Two motors, which give off up to 6 W together, hang in a robot arm's lift that rises and sinks through the deck; this cover closes the lift's sides and rear against fingers and splashes and lets the warm air out. From the centre line, the rear face of the lift's front wall and the underside of its floor, the floor is 68.6 mm wide, with M3 threads in its side edges at 51.5 and 59 mm to the rear, 4 mm up; the top plate's underside is at 74 mm, and its outline is 72 mm wide, ends 74 mm to the rear and has 10 mm corners. The deck's opening is 75 mm wide, a panel stands 78 mm to the rear, and at the lowest position the deck's top is at 59 mm; the cover carries no load, is wiped with 70% ethanol, and is needed 300 times a year.

A cover without load can be thin sheet, and a U with two bends closes three sides in one piece. I use 1.2 mm aluminium, laser-cut, bent and powder-coated, which suits 300 a year.

The U is 71.4 mm wide outside and 69 mm inside. At 71 mm outside it would be 68.6 mm wide inside, exactly like the floor, and some 0.1 mm of powder on each leg would make it 0.2 mm too tight. The 71.4 mm leave 0.1 mm to each side of the floor and, with the powder outside counted too, 1.7 mm to each side in the deck's opening and 0.2 mm of eave at the sides. Its outer bend radius of 9.5 mm follows the top plate's 10 mm corners, and the plate stands out as a small eave, at the rear by 0.4 mm over the powder. The height of 73.5 mm leaves 0.5 mm under the plate, and the front edges stop 0.2 mm short of the wall, so the sheet never decides how the lift fits together.

Warm air leaves through a slot of 34 x 3 mm in the rear, 68 mm up. Even with the lift at its lowest, the slot's lower edge is 7.5 mm above the deck. The four 3.4 mm screw holes end 3.3 mm before the bends, so bending does not pull them oval.

CAD program (CadQuery, mm):

```python
"""Shroud. x = 0 is the centre line and z = 0 the underside of the lift's floor; y runs to the rear, and the rear face of the lift's front wall is at y = 22."""

import cadquery as cq

CLEAR = {1.6: 1.8, 2: 2.4, 2.5: 2.9, 3: 3.4, 4: 4.5, 5: 5.5}

LIFT_W = 72
LIFT_REAR = 96
LIFT_R = 10
LIFT_TOP = 160
LIFT_T = 6
LIFT_UNDER, LIFT_FLOOR = LIFT_TOP - LIFT_T, 80
SLIDE_Y, SHROUD_T = 16, 1.2
SHROUD_W, SHROUD_REAR, SHROUD_R = LIFT_W - 0.6, LIFT_REAR - 0.5, LIFT_R - 0.5  # the width leaves room for powder beside the floor
SHROUD_SCREWS = (73.5, 81)
SHROUD_FRONT = SLIDE_Y + LIFT_T + 0.2
SHROUD_D = SHROUD_REAR - SHROUD_FRONT
SHROUD_H = LIFT_UNDER - LIFT_FLOOR - 0.5

inside = (
    cq.Workplane("XY", origin=(0, SHROUD_FRONT, 0))
    .box(SHROUD_W - 2 * SHROUD_T, SHROUD_D - SHROUD_T, SHROUD_H, centered=(True, False, False))
    .edges("|Z and >Y")
    .fillet(SHROUD_R - SHROUD_T)
)
screws = (
    cq.Workplane("YZ")
    .pushPoints([(y, LIFT_T / 2 + 1) for y in SHROUD_SCREWS])
    .circle(CLEAR[3] / 2)
    .extrude(SHROUD_W, both=True)
)
vent = (
    cq.Workplane("XZ", origin=(0, SHROUD_REAR, 0))
    .center(0, 68)
    .slot2D(34, 3)
    .extrude(SHROUD_T)
)

shroud = (
    cq.Workplane("XY", origin=(0, SHROUD_FRONT, 0))
    .box(SHROUD_W, SHROUD_D, SHROUD_H, centered=(True, False, False))
    .edges("|Z and >Y")
    .fillet(SHROUD_R)
    .cut(inside)
    .cut(screws)
    .cut(vent)
)

result = shroud
```
